Between a welded truss and the faceplate that turns with it there is a gap, nominally 3 mm but up to 2 mm more or less as trusses vary, and this part fills it so that a bearing beyond has its ±5 mm of float to both sides. The truss's end face is 440 mm wide and runs from 60 mm above the turning axis to 170 mm below it; a 60 mm pilot lies on the axis, and M16 screws pass at (±130, 0), (±190, 0), (±150, −100) and (±60, −140) mm. It also passes 360 A of welding current; 40 a year.

The joint has to stay flat under its screws and conduct, so the filler is a metal plate over the whole 440 × 230 mm end face. Separate washers would leave the faces bridged only at the screws.

It is laser-cut from S235 sheet, drawn here at the nominal 3 mm. The gap is measured and the nearest whole-millimetre sheet chosen. That leaves at most 0.5 mm of error, small against ±5 mm of bearing float, so nothing is ground to size.

The centre hole is 61 mm, clear of the 60 mm pilot, and the eight screw holes are 18 mm. The plate therefore locates nothing and can't fight the pilot. With about 75 kN in each screw, the average pressure where the faceplate bears is 600,000 / 90,000 = 7 MPa. Zinc plating keeps rust out of the joint while still conducting; paint would insulate it.

CAD program (CadQuery, mm):

```python
"""Tail shim. Its thickness is chosen to set the tail bearing in the middle of its float."""

import cadquery as cq

SIDES = (-1, 1)
CLEAR = {16: 18}
END_BLOCK = dict(w=440, top=60, bottom=-170, shim=3, bolts=((130, 0), (190, 0), (150, -100), (60, -140)))
FACEPLATE = dict(pilot=60)

BLOCK_BOLTS = [(s * u, v) for u, v in END_BLOCK["bolts"] for s in SIDES]

plate = (
    cq.Workplane("XY")
    .center(0, (END_BLOCK["top"] + END_BLOCK["bottom"]) / 2)
    .rect(END_BLOCK["w"], END_BLOCK["top"] - END_BLOCK["bottom"])
    .extrude(END_BLOCK["shim"])
    .edges("|Z")
    .fillet(8)
    .faces(">Z")
    .workplane(origin=(0, 0, 0))
    .hole(FACEPLATE["pilot"] + 1)
    .faces(">Z")
    .workplane(origin=(0, 0, 0))
    .pushPoints(BLOCK_BOLTS)
    .hole(CLEAR[16])
)

result = plate
```
